We need 4,000 a year of the closed end for a small capacitor housing, one per vacuum pump. The housing's body is a 6063 aluminium tube, 50 mm outside and 48 mm inside. The end must close it for good, line up with it and look like one piece with it.

Take the outer face as the datum. The tube's edge starts 2 mm in from it. Outside, the face lies flat against a steel bracket 25 mm wide and 3 mm thick. Inside, a capacitor with a 40 mm base rests on the end. Its M8 stud, 12 mm long from that base, passes through the centre of end and bracket, and takes a 0.8 mm washer and a 4 mm nut.

The nut clamps everything together. Tube, cap and lead hang from the end and weigh about 0.1 kg. The tube is earthed, and the end must be earthed through it. Indoor air, 5 to 40 °C.

The stud's length limits the thickness. Bracket, washer and nut use 3 + 0.8 + 4 = 7.8 mm of its 12 mm, which leaves 4.2 mm for the end. I make it 3 mm, so 1.2 mm of thread still shows beyond the nut. Capacitor and bracket press on it from both sides, so the clamp force mostly squeezes the disc and hardly bends it.

It is turned, drilled and parted from 50 mm bar, which already has the tube's outside diameter. A spigot of 47.7 mm, 1 mm long, enters the 48 mm bore with 0.15 mm a side and holds the tube central while the joint is welded. The weld is then dressed flush and painted with the tube.

6061-T6 welds well to the 6063 tube, and the weld also carries the earth connection. The centre hole is 8.5 mm, an easy fit on the M8 stud. The outer edge has a 2 mm round, which leaves a flat face 46 mm across, wider than the bracket.

The model, in FreeCAD:

```python
"""Canister end."""

import FreeCAD as App
import Part
from FreeCAD import Vector

CAN_D = 50
CAN_CORNER = 2
CAN_END_T, CAN_END_SPIGOT = 3, 47.7
STUD_HOLE = 8.5


def ring(bore, outside, height):
    return Part.makeCylinder(outside / 2, height).cut(Part.makeCylinder(bore / 2, height))


end = Part.makeCylinder(CAN_D / 2, CAN_END_T)
end = end.makeFillet(CAN_CORNER, [e for e in end.Edges if e.CenterOfMass.z < 0.01])
end = end.cut(ring(CAN_END_SPIGOT, CAN_D, CAN_END_T).translated(Vector(0, 0, CAN_CORNER)))
end = end.cut(Part.makeCylinder(STUD_HOLE / 2, CAN_END_T))

result = end.removeSplitter()
Part.show(result)
```
